Before take-off the user tilts the camera of a toy quadcopter with a fingertip, from level to 30° down, and this part carries it. The camera is 2.9 mm across and 3.0 mm long, with a 0.96 mm lens nose in front and, at its back, a strip 0.4 mm thick and 4.4 mm long, 2.2 mm wide in the upper half and 1.2 mm in the lower. Two cheeks 1.0 mm thick stand across the tilt axis, 3.3 mm to each side of the camera's centre, with 1.82 mm holes; each cheek is divided at the axis, half in the upper shell and half in the lower, so the trunnions are laid in before the shells close. A rubber ring, 1.5 mm bore and 1 mm cord, goes on each side to give friction when squeezed to 0.78 mm. The room round the axis has a radius of 3.5 mm; below it a pocket 3.8 mm wide reaches down 4.15 mm, with a stop face 0.95 mm ahead of the axis and another 1.9 mm behind it. Yearly need: 200,000.

The barrel is 5.0 mm across and 3.9 mm long, which leaves a wall of about 1 mm round the camera and still turns within the 3.5 mm radius. The camera slides in from the back against a front wall 0.9 mm thick, and its lens looks through a 1.2 mm pinhole. A slot across the back, wide above and narrow below, takes the strip, so the picture can only sit level.

Trunnions of 1.6 mm run in the cheeks' holes. Their shoulders stand 0.78 mm short of the cheeks and squeeze the 1 mm rubber rings to that thickness. A fin reaches 3.8 mm below the axis. Its front meets the forward stop when level, and its tip meets the rear one at 30°, since 3.8 × sin 30° = 1.9 mm.

ABS is stiff enough for such small pins. The part is injection moulded along the line of sight and split through the trunnions, so no slide is needed.

The part in build123d (millimetres):

```python
"""Camera barrel. It looks along +z, the tilt axis is x, and the stop fin points to -y."""

import math
from build123d import *

DRAFT = 1.0
LEAN = math.tan(math.radians(DRAFT))
BARREL_D, BARREL_FACE_Y, PINHOLE = 5.0, -12.9, 1.2
PIVOT_Y = -10.5
BARREL_BACK = 1.5
TRUNNION_D = 1.6
CHEEK_T = 1.0
RING_SQUEEZED = 0.78
CHEEK_IN = BARREL_D / 2 + 0.02 + RING_SQUEEZED
CHEEK_X = CHEEK_IN + CHEEK_T
FIN_L = 3.8
FIN_W = 3.0
FIN_T = 0.95
MODULE_D, MODULE_L, MODULE_PLAY = 2.9, 3.0, 0.16
KEY_W = (2.2, 1.2)
KEY_T = 0.4
KEY_PLAY = 0.06


def turned(profile, at=(0, 0, 0), rounds=()):
    """A solid of revolution about z from (radius, z) corners; rounds: (corner, radius)."""
    with BuildPart() as part:
        with BuildSketch(Plane.XZ) as section:
            Polygon(*profile, align=None)
            for corner, radius in rounds:
                fillet(section.vertices().sort_by_distance((*profile[corner], 0))[0], radius)
        revolve(axis=Axis.Z)
    return part.part.translate(at)


def prism(corners, z0, z1, taper=DRAFT, edge=0.0, blends=()):
    """A drafted block that narrows from z0 toward z1, up or down, with its far edges rounded; blends: (corner's place, radius)."""
    area = sum(a[0] * b[1] - a[1] * b[0] for a, b in zip(corners, corners[1:] + corners[:1]))
    with BuildPart() as part:
        with BuildSketch() as plan:
            Polygon(*(corners if area > 0 else corners[::-1]), align=None)
            for corner, radius in blends:
                fillet(plan.vertices().sort_by_distance((*corner, 0))[0], radius)
        extrude(amount=abs(z1 - z0), taper=taper)
        if edge:
            fillet(part.edges().group_by(Axis.Z)[-1], edge)
        if z1 < z0:
            mirror(about=Plane.XY, mode=Mode.REPLACE)
    return part.part.translate((0, 0, z0))


def block(x0, x1, y0, y1, z0, z1, taper=DRAFT, edge=0.0):
    return prism([(x0, y0), (x1, y0), (x1, y1), (x0, y1)], z0, z1, taper, edge)


def key_strip(length, play, z0, z1):
    """The module's backing strip or its slot, along y with the wide end toward +y."""
    return [block(-(w + play) / 2, (w + play) / 2, 0, end * length / 2, z0, z1, taper=0) for w, end in zip(KEY_W, (1, -1))]


def barrel_bore():
    face = PIVOT_Y - BARREL_FACE_Y
    seat, bore = MODULE_L - BARREL_BACK, (MODULE_D + MODULE_PLAY) / 2
    with BuildPart() as part:
        add(turned([(0, -BARREL_BACK), (bore + 0.12, -BARREL_BACK), (bore + 0.03, 0.2 - BARREL_BACK), (bore, seat), (PINHOLE / 2, seat), (PINHOLE / 2, face), (0, face)]))
        add(key_strip(BARREL_D + 1, KEY_PLAY, -BARREL_BACK, KEY_T + 0.1 - BARREL_BACK))
    return part.part


face, r = PIVOT_Y - BARREL_FACE_Y, BARREL_D / 2
with BuildPart() as part:
    add(turned([(0, -BARREL_BACK), (r - BARREL_BACK * LEAN, -BARREL_BACK), (r, 0), (r - face * LEAN, face), (0, face)], rounds=[(1, 0.2), (3, 0.3)]))
    # Trunnions with their shoulders, and the stop fin
    Cylinder(TRUNNION_D / 2, 2 * CHEEK_X, rotation=(0, 90, 0))
    Cylinder(TRUNNION_D / 2 + 0.65, 2 * (CHEEK_IN - RING_SQUEEZED), rotation=(0, 90, 0))
    with Locations((0, -FIN_L, 0)):
        Box(FIN_W, FIN_L, FIN_T, align=(Align.CENTER, Align.MIN, Align.MIN))
    add(barrel_bore(), mode=Mode.SUBTRACT)

result = part.part
```
